Closes the plastic box over a line-voltage circuit board, and keeps that board from moving. Measure x from the inside of the box's front wall, y from the centreline, z from the board's top face.

- Opening: 86.1 x 36.6 mm, rim at z 6.4; in one rear corner (x above 69.6, y below -10) the rim steps up to 7.7.
- Windows in the side walls, 3.8 mm long and 1.4 mm high: at x 19.8 on both sides and x 73.8, y positive, centred at z 3.4; at x 73.8, y negative, z 5.4.
- The board, 1.6 mm thick and 36 mm wide, rests on ledges along both long edges at x 4.3, 35.3, 59.3 and 82.3, and should be pressed down there.
- Snaps on by hand; can be prised off.
- V-0, and as simple a mould as possible.
- 50,000 a year.

The lid has two jobs, closing and clamping, and the box's windows let one moulding do both. V-0 polyamide gives the spring that the snaps need.

The plate is 1.2 mm thick, with a 0.15 mm seam at the sides and rear. It follows the raised corner, hollowed underneath to keep the wall even. Eight legs, 5 mm wide and 1 mm thick, stand over the ledges. They are 0.25 mm longer than the space, so the lid bows slightly between legs and barbs and presses on a board of the full 1.6 mm. Such boards vary by 10% in thickness: under legs only 0.05 mm longer than the space, one of 1.44 mm would lie 0.11 mm loose. With 0.25 mm the thinnest board is still pressed by 0.09 mm; the thickest bows the lid by 0.41 mm, and the first lids must be tried on such a board.

Four barbs reach 0.45 mm past the box's inner face into the windows. Each has a sloped underside for entry and a flat top that holds. The parting line follows the plate's lower edge and steps to the top of each barb, down to three of them and up to the one in the raised corner, so the mould needs no slide at all.

The front seam is 0.45 mm, widened to 0.55 mm over 17.5 mm, where the gate's stub is left. A notch at the rear edge lets a screwdriver in under the lid. It is cut right through the 1.2 mm plate, as in a recess 0.3 mm deep in the lid's top, above a 0.15 mm seam, a blade would find nothing to lift. That leaves a gap of 5 x 1.5 mm for the blade, too narrow for a finger. Disconnect the supply before prising, as the blade reaches in over the board.

The model, in CadQuery:

```python
"""Lid. The inside of the box's front wall is at x 4.7, the board's top face at z 21.6."""

import cadquery as cq

DRAFT = 0.6
WALL = 1.2
SIDES = (-1, 1)
BOX_X0, BOX_X1, BOX_Y, BOX_TOP, BOX_R = 3.5, 92, 19.5, 28, (0.8, 2)
HUMP_X, HUMP_Y, HUMP_H = 74.3, -10, 1.3
WINDOW_L, WINDOW_H = 3.8, 1.4
WINDOWS = [(24.5, -1, 25), (78.5, -1, 27), (24.5, 1, 25), (78.5, 1, 25)]  # x, side, z
BOARD_T = 1.6
BOARD_Z = 20
SEAM, BARB, BARB_H = 0.15, 0.45, 1.2
FRONT_SEAM, GATE_SEAM, GATE_SEAM_L = 0.45, 0.55, 17.5
LID_Y, BARB_L, BARB_TOP = BOX_Y - WALL - SEAM, WINDOW_L - 0.6, WINDOW_H / 2
LEDGE_X, LID_BOW = (9, 40, 64, 87), 0.25  # the lid springs between its barbs and the legs that press the board down, even one 0.16 thinner


def block(x0, x1, y0, y1, z0, z1, radii=None):
    """A moulded block, full size at z0 and drafted toward z1; radii at its front and rear corners."""
    plan = cq.Sketch().rect(x1 - x0, abs(y1 - y0))
    if radii:
        plan = plan.vertices("<X").fillet(radii[0]).reset()
        plan = plan.vertices(">X").fillet(radii[1]).reset()
    part = (
        cq.Workplane("XY", origin=((x0 + x1) / 2, (y0 + y1) / 2, z0))
        .placeSketch(plan)
        .extrude(abs(z1 - z0), taper=DRAFT)
    )
    if z1 < z0:
        part = part.mirror("XY", (0, 0, z0))
    return part


def prism(plane, points, start, end):
    """A polygon on a plane, extruded from start to end along the plane's normal."""
    return cq.Workplane(plane).workplane(offset=start).polyline(points).close().extrude(end - start)


def box_plan(inset, z0, z1):
    """The housing's plan, inset all round."""
    radii = [max(r - inset, 0.6) for r in BOX_R]
    return block(BOX_X0 + inset, BOX_X1 - inset, inset - BOX_Y, BOX_Y - inset, z0, z1, radii)


def hump(inset):
    """The raised rear corner of housing and lid."""
    top = BOX_TOP + HUMP_H
    ramp = [(HUMP_X, BOX_TOP), (BOX_X1, BOX_TOP), (BOX_X1, top), (HUMP_X + 1, top)]
    return box_plan(inset, BOX_TOP, top).intersect(prism("XZ", ramp, -HUMP_Y, BOX_Y))


def lid_hollow():
    under = BOX_TOP - WALL
    return block(HUMP_X + 2, BOX_X1 - 2.5, 2.5 - BOX_Y, HUMP_Y - WALL, under, under + HUMP_H)


edge, under = LID_Y, BOX_TOP - WALL
lid = (
    block(BOX_X0 + WALL + FRONT_SEAM, BOX_X1 - WALL - SEAM, -edge, edge, under, BOX_TOP, [BOX_R[1] - WALL - SEAM] * 2)
    .union(hump(WALL + SEAM + 0.02))
    .cut(lid_hollow())
)
for x, s in ((x, s) for x in LEDGE_X for s in SIDES):  # legs hold the board down
    lid = lid.union(block(x - 2.5, x + 2.5, s * (edge - 1), s * edge, under, BOARD_Z + BOARD_T - LID_BOW))
for x, s, z in WINDOWS:
    root, tip, top = s * (edge - 0.3), s * (edge + SEAM + BARB), z + BARB_TOP
    lid = lid.union(block(x - 2.5, x + 2.5, s * (edge - 1), s * edge, under, top - BARB_H - 1))
    barb = [(root, top - BARB_H), (s * edge, top - BARB_H), (tip, top - 0.2), (tip, top), (root, top)]
    lid = lid.union(prism("YZ", barb, x - BARB_L / 2, x + BARB_L / 2))

# pry notch, right through the plate, so that a blade gets under its edge
lid = lid.cut(cq.Workplane("XY", origin=(BOX_X1 - WALL, 10.5, BOX_TOP)).box(3, 5, 3 * WALL))
# the seam is wider at the front, where it clears the gate's vestige
lid = lid.cut(cq.Workplane("XY", origin=(BOX_X0 + WALL, 0, BOX_TOP)).box(2 * GATE_SEAM, GATE_SEAM_L, 3 * WALL))

result = lid
```
